- Protects the top of a robot car's circuit board from fingers, while a lamp display near its middle stays visible.
- Datum: the centre of the board, which is 80 x 64 mm with 6 mm corner radii; x along the length.
- Rests on four M3 tapped pillars, 8 mm above the board, at (−36, ±18.5), (34, −6) and (34, 17.5).
- Six cable plugs stand on the board, and pupils pull them by hand with the cover on. Their tops are 17 mm above the board. Four are 7.8 x 2.5 mm, at (−23, ±25.4) and (−5.5, ±25.4); two are 5.3 x 2.5 mm, at (11, ±25.4). The long sides lie along x.
- Load: a 30 N push of a finger anywhere.
- Dry classrooms.
- Quantity: 2,000 a year.

A flat clear plate does the whole job, so I cut it by laser from 3 mm acrylic sheet. That needs no tooling and leaves clean edges, where polycarbonate would char. The outline repeats the board's, 80 x 64 mm with 6 mm corners.

A 30 N push midway over the 70 mm between pillars gives 30 x 70/4 = 525 N mm. Across the 54 mm of plate left beside two plug openings that is about 6.5 MPa, roughly a tenth of acrylic's strength. A push on the overhanging rear corner needs a test.

The openings are 10.1 x 5 mm and 7.6 x 5 mm, which leaves more than 1 mm round each plug. The plugs stand 6 mm above the plate, enough to grip.

Four 3.4 mm holes take M3 pan screws. At the front pair only 2.3 mm of acrylic remains between hole and edge, because the pillars stand there. Those screws must be tightened lightly or the edge may crack.

CAD program (CadQuery, mm):

```python
"""Cover; z = 0 is its underside, 8 mm above the board."""

import cadquery as cq

M3_CLEAR = 3.4
LONG_SLOT_Y = 17.5
PITCH = 2.54
STACK_L = 80
STACK_W = 64
STACK_R = 6
COVER_T = 3
PILLARS = [(-36, -18.5), (-36, 18.5), (34, -6), (34, LONG_SLOT_Y)]
PORT_Y = 25.4
PORTS = [(-23, -PORT_Y), (-5.5, -PORT_Y), (-5.5, PORT_Y), (-23, PORT_Y)]  # the four 7.8 mm plugs
MOTOR_PORTS = [(11, -PORT_Y), (11, PORT_Y)]

cover = (
    cq.Workplane("XY")
    .box(STACK_L, STACK_W, COVER_T, centered=(True, True, False))
    .edges("|Z")
    .fillet(STACK_R)
    .faces(">Z")
    .workplane(origin=(0, 0, COVER_T))
    .pushPoints(PILLARS)
    .hole(M3_CLEAR)
)

for places, pins in ((PORTS, 3), (MOTOR_PORTS, 2)):
    ports = (
        cq.Workplane("XY")
        .pushPoints(places)
        .rect(pins * PITCH + 2.5, 5)
        .extrude(COVER_T)
        .edges("|Z")
        .fillet(0.5)
    )
    cover = cover.cut(ports)

result = cover
```
